A flameproof box holds a robot's motor drivers and controller. It needs a lid that a fitter can lift off by hand while the box stays in the robot.

- Opening: 580 × 215 mm.
- Sealing face: flat ground steel, 34 mm wide all round the opening. The lid must meet it metal to metal over that full width.
- The face has 28 M10 threads on a rectangle of 612 × 247 mm, in ten equal pitches along and four across.
- A hatch closes 32 mm above the sealing face; M10 cap heads need 10 mm of that.
- Pressure test: 10 bar inside the box.
- All leads enter through the box's walls, none through the lid.
- Quantity: 40 a year.

Ten bar on the opening lifts with 580 × 215 × 1.0 = 125 kN, or 4.5 kN a screw on average. Bending sets the thickness. Between the screw rows, 247 mm apart, a 14 mm plate sees 0.5 × 247² / 14² = 156 MPa if its edges are held, and about 210 MPa if they can turn. Both lie under the yield of 6061-T6.

It weighs about 7 kg. An S355 plate for the same duty would need at least 11 mm and weigh 16 kg, too much to lift comfortably out of a hatch.

The outline is 648 × 283 mm, so the lid covers the whole 34 mm face. The 28 holes are 11 mm, plain clearance for M10. With the screw heads it stands 24 mm high, under the hatch.

The blank is laser-cut, then milled flat underneath, because the flame path depends on that face, and drilled last.

The model, in CadQuery:

```python
"""Control lid."""

import cadquery as cq

length, width, lid_t, pitches = 580, 215, 14, (10, 4)  # inside; the screws' pitches along and across
FLAME_PATH = 34
CASE_BOLT_OUT = 16
CLEAR = {10: 11}


def round_edge(width, length, across, along):
    """Evenly spaced points on a rectangle's edge."""
    return [(width * (i / across - 0.5), length * (j / along - 0.5))
            for i in range(across + 1) for j in range(along + 1) if i in (0, across) or j in (0, along)]


def case_size(margin=0):
    return length + 2 * margin, width + 2 * margin


lid = (
    cq.Workplane("XY")
    .box(*case_size(FLAME_PATH), lid_t, centered=(True, True, False))
    .edges("|Z")
    .fillet(10)
    .faces(">Z")
    .workplane()
    .pushPoints(round_edge(*case_size(CASE_BOLT_OUT), *pitches))
    .hole(CLEAR[10])
)

result = lid
```
